- What it does: two links pull a robot finger's knuckle through this shaft, one at each end.
- Datum: the finger's middle plane.
- It is fixed in a cast aluminium lug, 9.8 mm wide and rounded to 3.2 mm radius about the shaft's axis.
- Link balls: centres 6.9 mm each side. Each ball is 2.8 mm wide with a 2 mm bore, and has a collar of 3.6 mm diameter and 0.3 mm height toward the shaft.
- Each ball is clamped by an M2 screw, 7 mm long under its head and plain for the first 3 mm.
- Pull: 165 N on each ball, square to the shaft, in both directions.
- Indoors and visible; greased balls.
- 4,000 a year.

A short round piece with a thread at each end is bar work. I turn it from 303 stainless, which cuts cleanly and needs no coating where it shows.

The balls' collars fix the end faces 5.2 mm from the middle, so the shaft is 10.4 mm long and stands 0.3 mm out of the lug on each side. A small chamfer leaves a face of 3.6 mm, as wide as the collar.

The diameter is 4.02 mm, for a press fit in a 4.00 mm hole. That leaves 1.2 mm of lug round it. Bending is worst at the lug's face: 165 N x 2 mm = 330 N mm, on a 4 mm tube with a 2 mm hole, is 55 MPa.

The M2 thread runs right through. The two screws end 2.6 mm apart, so neither blocks the other.

The part in CadQuery (millimetres):

```python
"""Cross shaft."""

import cadquery as cq

PRESS = -0.02
BALL_WIDTH = 2.8
BALL_COLLAR = (3.6, 0.3)  # spreads the clamping force of a ball's screw
CROSS_SHAFT_D = 4.0
UPPER_BALL_X = 6.9

BALL_SEAT = BALL_WIDTH / 2 + BALL_COLLAR[1]
CROSS_SHAFT_HALF, CROSS_SHAFT_EDGE = UPPER_BALL_X - BALL_SEAT, (CROSS_SHAFT_D - BALL_COLLAR[0]) / 2

result = (
    cq.Workplane("XY")
    .circle((CROSS_SHAFT_D - PRESS) / 2)
    .extrude(CROSS_SHAFT_HALF, both=True)
    .edges("%CIRCLE and (>Z or <Z)")
    .chamfer(CROSS_SHAFT_EDGE)
    .faces(">Z")
    .workplane()
    .hole(2)  # tapped M2 right through
)
```
